Behind the two batteries of a shop robot stands a panel that holds the power electronics and keeps the rear of the battery tray down. Measured from the robot's centre line (positive to its right) and from the floor, it fits between side walls at ±122 and stands on a 4.8 mm steel plate whose top is at 74.8, with slots 30.4 mm long at ±60. Its other neighbours are:

- deck, underside 349.5: M6 at ±50, 18 mm behind the panel's battery side
- tray: two tongues 30 wide and 1.5 thick at ±85, undersides at 79.8, sliding in from the front
- main board, 160 × 120: M3 at ±75, heights 201 and 311
- two contactors, 44 × 40, 190 g each: M4 at ±27 and ±83, height 168
- battery leads: a grommet for a 20 mm hole, at −50, height 326

Air from a fan behind the panel must reach the batteries and the deck above them. We build 200 a year.

The board and the contactors take the middle of the face, from 148 to 316 mm above the floor, so the openings go where they leave sheet free. A lower window, 170 × 44 mm, lies between the tray's tongues and the contactors. A slot, 110 × 14 mm, lies above the board, beside the 20 mm grommet hole.

The material is 3.04 mm S235, laser cut and bent once. The top turns back into a 32 mm flange for the deck's screws. Two tabs, 4 mm long, enter the plate's slots and hold the wall in place while it is welded.

The tongues slide into openings 36 × 3.04 mm. That leaves 3 mm at each side and 0.76 mm above and below, enough to find them blind with a heavy tray, while the upper edge still stops it lifting. The screw points are holes for clinched nuts and standoffs, since nobody can hold a loose nut on the battery side.

The part in build123d (millimetres):

```python
"""Rear wall: x to the robot's right from its centre line, y up from the floor, z back from the battery side."""

from build123d import *

LEFT, RIGHT = 1, -1
CLEAR = {3: 3.4, 4: 4.5, 5: 5.5, 6: 6.6, 8: 9}  # clearance holes, ISO 273 medium
CLINCH_HOLE = {3: 4.2, 4: 5.4, 5: 6.4, 6: 8.7}  # for self-clinching standoffs (M3) and nuts
THIN = 1.52
SHEET = 3.04
PLATE = 4.76
SLAB = 9.53
WALL = 3
DECK_TOP = 359
PLATE_Z = 70
FLOOR, DECK_LOW = PLATE_Z + PLATE, DECK_TOP - SLAB
BOX_X, BOX_Y = 150, 122  # half the battery box, inside
FLANGE, BEND_R = 32, 3.2
TAB_L = 30
TAB_H = 4
SIDE_TAB, END_TAB = 100, 60
SIDE_NUT, END_NUT, NUT_OUT = 100, 50, 18  # M6 nuts in the flanges
DOOR_EAR = (130, 256)
DOOR_SCREW_Z = (142, 244)
DOOR_PIN = 5
DOOR_PIN_Z = 193
LEAD_ARCH = (28, 7)
WALL_GROMMET, WALL_GROMMET_D = (-50, 326), 20
RUNNER = (330, 20, 5)
DRAWER_Z = FLOOR + RUNNER[2]
DRAWER_TAB = (85, 156)
HAT_SCREWS = [(u, z) for u in (-62, 62) for z in (135, 241)]
TRAY_SCREWS = [(-80, 290), (80, 290)]
BOARD_EDGE = 5
MAIN_BOARD, MAIN_Z = (160, 120), 256
MOTOR_BOARD, MOTOR_BOARD_X, MOTOR_BOARD_Z = (80, 120), 72, 240
COMPUTER, COMPUTER_AT = (104, 96, 45), (62, 284)
RELAY, RELAY_AT = (90, 80, 25), (-70, 280)
CONTACTOR, CONTACTOR_AT = (44, 40, 48), (55, 168)
EAR = 12
ARM_TOP = 84
SPRING_X = 0
SPRING_FITTED = 70
SEAT_T = 3
BRACKET_Z = ARM_TOP + 2 * SEAT_T + SPRING_FITTED
BRACKET_SCREWS = (12, 30)


def square(u, v, at=(0, 0)):
    """The four corners of a hole pattern u by v."""
    return [(at[0] + i * u / 2, at[1] + j * v / 2) for i in (-1, 1) for j in (-1, 1)]


def facing(point, normal, x=None):
    """The place at a point whose z looks along the normal."""
    return Plane(point, x_dir=x, z_dir=normal).location


SIDES = {LEFT: "left", RIGHT: "right"}
ABOVE = (Align.CENTER, Align.CENTER, Align.MIN)


def board_holes(size, at=(0, 0)):
    return square(size[0] - 2 * BOARD_EDGE, size[1] - 2 * BOARD_EDGE, at)


def ear_holes(size, rows, at=(0, 0)):
    """The fixing holes of a bought box, in the flanges at its two ends."""
    return [(at[0] + i * (size[0] + EAR) / 2, at[1] + v) for i in (-1, 1) for v in rows]


def bent_strip(*points, t=SHEET, r=BEND_R):
    """The section of a bent sheet, along its middle line."""
    with BuildSketch() as section:
        with BuildLine():
            FilletPolyline(*points, radius=r + t / 2)
            offset(amount=t / 2, side=Side.LEFT, closed=True)
        make_face()
        with BuildLine():
            FilletPolyline(*points, radius=r + t / 2)
            offset(amount=t / 2, side=Side.RIGHT, closed=True)
        make_face()
    return section.face()


def bracket_holes(hand):
    return [(-hand * SPRING_X + i * BRACKET_SCREWS[0], BRACKET_Z + BRACKET_SCREWS[1]) for i in (-1, 1)]


def motor_board_at(hand):
    return (-hand * MOTOR_BOARD_X, MOTOR_BOARD_Z)


CONTACTORS = [(-hand * CONTACTOR_AT[0], CONTACTOR_AT[1]) for hand in SIDES]
COMPUTER_HOLES, RELAY_HOLES, CONTACTOR_HOLES = ear_holes(COMPUTER, (-36, 36), COMPUTER_AT), ear_holes(RELAY, (0,), RELAY_AT), [p for at in CONTACTORS for p in ear_holes(CONTACTOR, (0,), at)]
WALL_NUTS = {"left": {5: bracket_holes(LEFT), 4: COMPUTER_HOLES, 3: board_holes(MOTOR_BOARD, motor_board_at(LEFT))},
             "right": {5: bracket_holes(RIGHT), 4: RELAY_HOLES, 3: board_holes(MOTOR_BOARD, motor_board_at(RIGHT))},
             "front": {5: HAT_SCREWS, 4: TRAY_SCREWS}, "rear": {4: CONTACTOR_HOLES, 3: board_holes(MAIN_BOARD, (0, MAIN_Z))}}
WALL_WINDOWS = {"left": [(-62, 136, 104, 46), (62, 136, 104, 46)], "right": [(-62, 136, 104, 46), (62, 136, 104, 46)],
                "front": [(0, 190, 60, 100)], "rear": [(0, 118, 170, 44), (35, 326, 110, 14)]}  # for air: u, z, width, height
DOOR_SCREWS = [(i * (BOX_Y + NUT_OUT), z) for i in (-1, 1) for z in DOOR_SCREW_Z]
SIDE_END = BOX_X - SHEET - BEND_R  # where a side wall's ear begins to bend
WALL_SPANS = {"left": (-SIDE_END, BOX_X + SHEET), "right": (-BOX_X - SHEET, SIDE_END), "rear": (-BOX_Y, BOX_Y)}


def wall_openings(name):
    with BuildSketch() as openings:
        for u, z, w, h in WALL_WINDOWS[name]:
            with Locations((u, z)):
                RectangleRounded(w, h, 2 * WALL)
        for d, points in [(CLINCH_HOLE[m], points) for m, points in WALL_NUTS[name].items()] + {"rear": [(WALL_GROMMET_D, [WALL_GROMMET])], "front": [(CLEAR[6], DOOR_SCREWS)]}.get(name, []):
            with Locations(*points):
                Circle(d / 2)
        if name == "rear":  # the battery tray's tabs
            with Locations(*[(i * DRAWER_TAB[0], DRAWER_Z + THIN / 2) for i in (-1, 1)]):
                Rectangle(TAB_L + 2 * WALL, SHEET)
        if name in SIDES.values():  # an arch over the motor's leads
            with Locations((0, FLOOR)):
                SlotOverall(LEAD_ARCH[0], 2 * LEAD_ARCH[1])
    return openings.sketch


def ear_places(name, heights):
    """Places behind a side wall's ear."""
    return [facing((-hand * (BOX_X - SHEET), z, NUT_OUT), (hand, 0, 0)) for hand, side in SIDES.items() if side == name for z in heights]


def flange_nuts(name):
    """The places of a wall's M6 nuts, behind its top flange and its ear."""
    under_deck = [facing((i * (END_NUT if name == "rear" else SIDE_NUT), DECK_LOW - SHEET, NUT_OUT), (0, -1, 0)) for i in (-1, 1)]
    return under_deck + ear_places(name, DOOR_SCREW_Z)


name = "rear"

(start, end), tab = WALL_SPANS[name], END_TAB if name == "rear" else SIDE_TAB
with BuildPart() as wall:
    extrude(Plane.YZ.offset(start) * bent_strip((FLOOR, SHEET / 2), (DECK_LOW - SHEET / 2, SHEET / 2), (DECK_LOW - SHEET / 2, FLANGE)), end - start, dir=(1, 0, 0))
    for ahead in [-hand for hand, side in SIDES.items() if side == name]:
        ear = bent_strip((ahead * (SIDE_END - 1), SHEET / 2), (ahead * (BOX_X - SHEET / 2), SHEET / 2), (ahead * (BOX_X - SHEET / 2), FLANGE))
        extrude(Plane.XZ.offset(-DOOR_EAR[0]) * ear, DOOR_EAR[1] - DOOR_EAR[0], dir=(0, 1, 0))
    with Locations((-tab, FLOOR - TAB_H / 2), (tab, FLOOR - TAB_H / 2)):
        Box(TAB_L, TAB_H, SHEET, align=ABOVE)
    extrude(wall_openings(name), SHEET, mode=Mode.SUBTRACT)
    with Locations(*flange_nuts(name)):
        Hole(CLINCH_HOLE[6] / 2, SHEET)
    for place in ear_places(name, [DOOR_PIN_Z]):
        with Locations(place):
            Hole(DOOR_PIN / 2, SHEET)

result = wall.part
```
